- Floor of a round indoor robot, 94 kg laden; 1,500 a year.
- Datum: plate centre, x left, y rearward, mm. Covers' inner face: radius 222.
- Casters: 18 mm spigots at (±80, ±141), M5 from above 24 fore and aft; knocks of 58 N·m.
- Tyres 140 × 38 at x = ±176, axles 34 below the underside, rising 15.
- Hangers below: M6 through at (±109, ±88), (±137, ±88). 28 mm collars pass at (±123, ±50).
- Frame, M5 through: (±128, ±108); also 12 either side of radius 198 at 54° from front and rear, 4 mm pins between.
- M4 into the plate: (±16, −169.5), (±16, 77.5), (±55, 121), (±55, 173), (±69, −69), (±69, −53); radius 210 at ±15°, ±43° from front and rear, ±27° from each side.
- M4 through: (±81, −91), (±81, −1), (±108, 124), (±108, 160), (±34, 195).
- Driver access (±20, 195); 22 mm grommet holes (±45, 92), (0, 98).
- Cooling air enters in front.

Nearly everything screws to this plate, and the casters try to bend it locally. I choose 4 mm S235: stiff, cheap, and thick enough for five turns of an M5 thread, so the caster and cover screws need no nuts. In aluminium those threads would be weaker under repeated service.

The disc is 436 mm across, 4 mm inside the covers. Each side has a notch from x = 148 outward and 146 mm long. With the axle fully up, the tyre is 135 mm long at the plate's underside, so more than 5 mm stays free at each end. The collars pass through 31 mm holes. Seven slots of 24 × 5 near the front edge let air in, and two openings of 44 × 100 lie near the middle.

It is laser cut, with the small holes drilled and tapped in a jig. The plate is too big for our tumbler, so the rim and larger openings get a 0.5 mm chamfer before powder coating. Plugs keep the powder out of the threads and the 4 mm pin holes.

The part in FreeCAD (millimetres):

```python
"""Base plate."""

import math
import FreeCAD as App
import Part
from FreeCAD import Vector

SIDES = (1, -1)
CLEAR = {3: 3.4, 4: 4.5, 5: 5.5, 6: 6.6}
EDGE_BREAK, OPENING = 0.5, 15  # the plate is chamfered round its rim and every opening longer than this


def polar(r, angle):
    return (r * math.sin(math.radians(angle)), -r * math.cos(math.radians(angle)))


def four(x, y, about=(0, 0)):
    """Left front, left rear, right front, right rear."""
    return [(about[0] + s * x, about[1] - t * y) for s in SIDES for t in SIDES]


def turned(points, angles):
    return [tuple(App.Rotation(Vector(0, 0, 1), a).multVec(Vector(x, y, 0)))[:2] for a in angles for x, y in points]


SEAM = 54
SEAMS = (SEAM, 180 - SEAM, -SEAM, SEAM - 180)
COVERS = (("front", 0), ("rear", 180), ("side", 90), ("side", -90))
TAB_ANGLES = {"front": (-43, -15, 15, 43), "rear": (-43, -15, 15, 43), "side": (-27, 27)}
TAB_R = 210
FRAME_R = 218
CONTACT_BACK = 217
BASE_T = 4
UPRIGHT_BOLT_R = 198
UPRIGHT_BOLT_X = 12
UPRIGHT_BOLTS = turned([(s * UPRIGHT_BOLT_X, -UPRIGHT_BOLT_R) for s in SIDES], SEAMS)
DOWEL_D = 4
DOWELS = [polar(UPRIGHT_BOLT_R, a) for a in SEAMS]
SKIRT_SCREWS = [polar(TAB_R, middle + a) for kind, middle in COVERS for a in TAB_ANGLES[kind]]
PILLARS = four(128, 108)
GROMMETS, GROMMET_HOLE = [(45, 92), (-45, 92), (0, 98)], 22
WHEEL_R = 70
CASTERS = four(80, 141)
SEAT_HOLES = [(0, s * 24) for s in SIDES]
SEAT_SCREWS = [(x, y + v) for x, y in CASTERS for _, v in SEAT_HOLES]
HANGER_X = 123
HANGER_W = 50
HANGER_HOLES = four(14, 88)
HANGER_BOLTS = [(s * HANGER_X + x, y) for s in SIDES for x, y in HANGER_HOLES]
SEAT_BORE = 18
ROD_HOLES = [(0, s * 50) for s in SIDES]
RODS = [(s * HANGER_X, y) for s in SIDES for _, y in ROD_HOLES]
COLLAR_D = 28
COLLAR_HOLE = COLLAR_D + 3
BAR_Y = -80
BLOCK_X = 69
BLOCK_HOLES = (11, 27)
BLOCK_SCREWS = [(s * BLOCK_X, BAR_Y + y) for s in SIDES for y in BLOCK_HOLES]
BATTERY_Y = -46
BATTERY_L = 236
GUARD_HOLES = four(81, 45)
GUARD_SCREWS = [(x, y + BATTERY_Y) for x, y in GUARD_HOLES]
CHOCK, CHOCK_HOLES = (48, 11, 12), [(s * 16, 0) for s in SIDES]
CHOCKS = [(0, BATTERY_Y + s * (BATTERY_L + CHOCK[1]) / 2) for s in SIDES]
CHOCK_SCREWS = [(x + u, y) for x, y in CHOCKS for u, _ in CHOCK_HOLES]
DRIVER_Y = 147
DRIVER_HOLES = four(55, 26)
DRIVER_SCREWS = [(x, y + DRIVER_Y) for x, y in DRIVER_HOLES]
COMPUTER_Y = 142
RACK_HOLES = four(108, 18)
RACK_POSTS = [(x, y + COMPUTER_Y) for x, y in RACK_HOLES]
REAR_Y = CONTACT_BACK - 3
REAR_SCREWS, HEAD_SCREWS = ([(s * x, REAR_Y - 19) for s in SIDES] for x in (34, 20))
ACCESS_D = 11  # two screws higher in the frame go in through these holes from below, on a straight driver


def dots(points, d):
    return [Part.makeCylinder(d / 2, BASE_T + 2, Vector(x, y, -1)) for x, y in points]


def upright_edges(shape):
    return [e for e in shape.Edges if e.BoundBox.ZLength > BASE_T / 2]


def window(x, y, width, length, r):
    """Cutter for a rectangular opening with round corners."""
    box = Part.makeBox(width, length, BASE_T + 2, Vector(x - width / 2, y - length / 2, -1))
    return box.makeFillet(r, upright_edges(box))


def slot(x, y, length, width):
    """Cutter for a slot along y."""
    r, h = width / 2, (length - width) / 2
    a, b = Vector(x - r, y - h, -1), Vector(x + r, y - h, -1)
    c, d = Vector(x + r, y + h, -1), Vector(x - r, y + h, -1)
    wire = Part.Wire([
        Part.Arc(a, Vector(x, y - h - r, -1), b).toShape(),
        Part.LineSegment(b, c).toShape(),
        Part.Arc(c, Vector(x, y + h + r, -1), d).toShape(),
        Part.LineSegment(d, a).toShape(),
    ])
    return Part.Face(wire).extrude(Vector(0, 0, BASE_T + 2))


def open_rims(face):
    """The outline and the larger openings of a plate's face."""
    return [w for w in face.Wires if max(w.BoundBox.XLength, w.BoundBox.YLength) > OPENING]


BASE_TAPS = {4: SKIRT_SCREWS + CHOCK_SCREWS + DRIVER_SCREWS + BLOCK_SCREWS, 5: SEAT_SCREWS}
FRAME_SCREWS = UPRIGHT_BOLTS + PILLARS  # M5


def base_plate():
    plate = Part.makeCylinder(FRAME_R, BASE_T)
    width = 2 * WHEEL_R + 6
    for k in SIDES:
        x = k * (HANGER_X + HANGER_W / 2 + 50)
        plate = plate.cut(Part.makeBox(100, width, BASE_T + 2, Vector(x - 50, -width / 2, -1)))
    plate = plate.makeFillet(4, [e for e in upright_edges(plate) if abs(e.CenterOfMass.y) > 1])

    holes = dots(CASTERS, SEAT_BORE + 0.5) + dots(RODS, COLLAR_HOLE) + dots(HANGER_BOLTS, CLEAR[6])
    holes += dots(FRAME_SCREWS, CLEAR[5]) + dots(REAR_SCREWS + GUARD_SCREWS + RACK_POSTS, CLEAR[4])
    holes += dots(HEAD_SCREWS, ACCESS_D) + dots(GROMMETS, GROMMET_HOLE) + dots(DOWELS, DOWEL_D)
    for d, points in BASE_TAPS.items():
        holes += dots(points, d)
    holes += [window(k * 30, -20, 44, 100, 12) for k in SIDES]
    holes += [slot(12 * i, -194, 24, 5) for i in range(-3, 4)]  # air inlet
    return plate.cut(holes)


plate = base_plate()
flats = [f for f in plate.Faces if f.BoundBox.ZLength < 0.01]
result = plate.makeChamfer(EDGE_BREAK, [e for face in flats for rim in open_rims(face) for e in rim.Edges])
Part.show(result)
```
